Needed: the fixed axle of a braked film roller, 150 a year. It stands between a floor and a top plate that are 596 mm apart, and an M6 screw through each plate holds it. It also keeps the two plates at that distance.

Measured from the floor, the roller's ball bearings, 15 x 32 x 9 mm, sit at 14 to 23 mm and at 582 to 591 mm. They are pressed into the roller, whose length varies by a few tenths. A brake acts at the upper bearing, so the roller must keep its height there. Between the bearings the roller's ends leave a bore of 25 mm.

The film loads each bearing sideways with 75 N. The brake adds 314 N at the upper one. Dust, no water.

Both bearings are fixed in the roller, so only one may be fixed on the axle. The upper one sits between a shoulder at 582 and a circlip, with 0.1 mm of play, and keeps the roller's height for the brake. The lower one can move 1 mm up to its shoulder and 0.4 mm down to its circlip, which takes up the roller's length.

The shoulders come from the bar itself: 18 mm in the middle, turned to 15 mm at both ends. That leaves 3.5 mm to the roller's bore.

The bearings sit close to the plates, so bending is small. At the upper one, 390 N acts 9.5 mm from the end; that is 3.7 N m, or about 11 MPa.

Each end has an M6 thread 14 mm deep and a flat face that sets the plates' distance. Free-cutting steel turns quickly. It is zinc-plated except on the journals, where plating would spoil the fit.

The part in FreeCAD (millimetres):

```python
"""Roller axle."""

import FreeCAD as App
import Part
from FreeCAD import Vector

CIRCLIPS = {10: (9.6, 1.8, 3.3), 14: (13.4, 2.1, 3.5), 15: (14.3, 2.2, 3.6)}  # DIN 471: groove, width, lug
GROOVE_W, END_THREAD = 1.1, 14
FLOOR_Z = 472
FLOOR_T = 4
FRAME_TOP = 1072
LARGE_BEARING = (15, 32, 9)
ROLLER_Z = 495
AXLE_Z = FLOOR_Z + FLOOR_T
AXLE_L = FRAME_TOP - AXLE_Z
HUB_FLANGE = 5
DRUM_TOP = FRAME_TOP - 1.5
DRUM_SEAT = 12.5
ROLLER_BAR = 18
ROLLER_SEATS = (ROLLER_Z - HUB_FLANGE, DRUM_TOP - DRUM_SEAT)
ROLLER_CLIPS = (ROLLER_SEATS[0] - 1.4, ROLLER_SEATS[1] + LARGE_BEARING[2] + 0.1)
AXLE_FLOAT = 1  # the upper bearing locates, the lower one floats


def blind(d, depth, place, direction):
    """A tapped blind hole that goes from place along direction, with the tap drill's run-out and point."""
    core = (d - {6: 1, 8: 1.25, 5: 0.8}[d]) / 2
    thread = Part.makeCylinder(d / 2, depth, place, direction)
    drill = Part.makeCylinder(core, depth + 3, place, direction)
    point = Part.makeCone(core, 0, 0.6 * core, place + direction * (depth + 3), direction)
    return thread.multiFuse([drill, point]).removeSplitter()


def groove(d, z):
    """A DIN 471 groove for the circlip that stands on z."""
    base = Vector(0, 0, z - (GROOVE_W - 1) / 2)
    return Part.makeCylinder(d, GROOVE_W, base).cut(Part.makeCylinder(CIRCLIPS[d][0] / 2, GROOVE_W, base))


def axle(bearing, bar, seats, clips):
    r, low, high = bearing[0] / 2, seats[0] + bearing[2] + AXLE_FLOAT - AXLE_Z, seats[1] - AXLE_Z
    body = Part.makeCylinder(r, AXLE_L - 1.2, Vector(0, 0, 0.6)).multiFuse([
        Part.makeCone(r - 0.6, r, 0.6),
        Part.makeCone(r, r - 0.6, 0.6, Vector(0, 0, AXLE_L - 0.6)),
        Part.makeCylinder(bar / 2, high - low, Vector(0, 0, low)),
    ]).removeSplitter()
    for z in clips:
        body = body.cut(groove(bearing[0], z - AXLE_Z))
    body = body.cut(blind(6, END_THREAD, Vector(0, 0, 0), Vector(0, 0, 1)))
    body = body.cut(blind(6, END_THREAD, Vector(0, 0, AXLE_L), Vector(0, 0, -1)))
    return body


result = axle(LARGE_BEARING, ROLLER_BAR, ROLLER_SEATS, ROLLER_CLIPS)
Part.show(result)
```
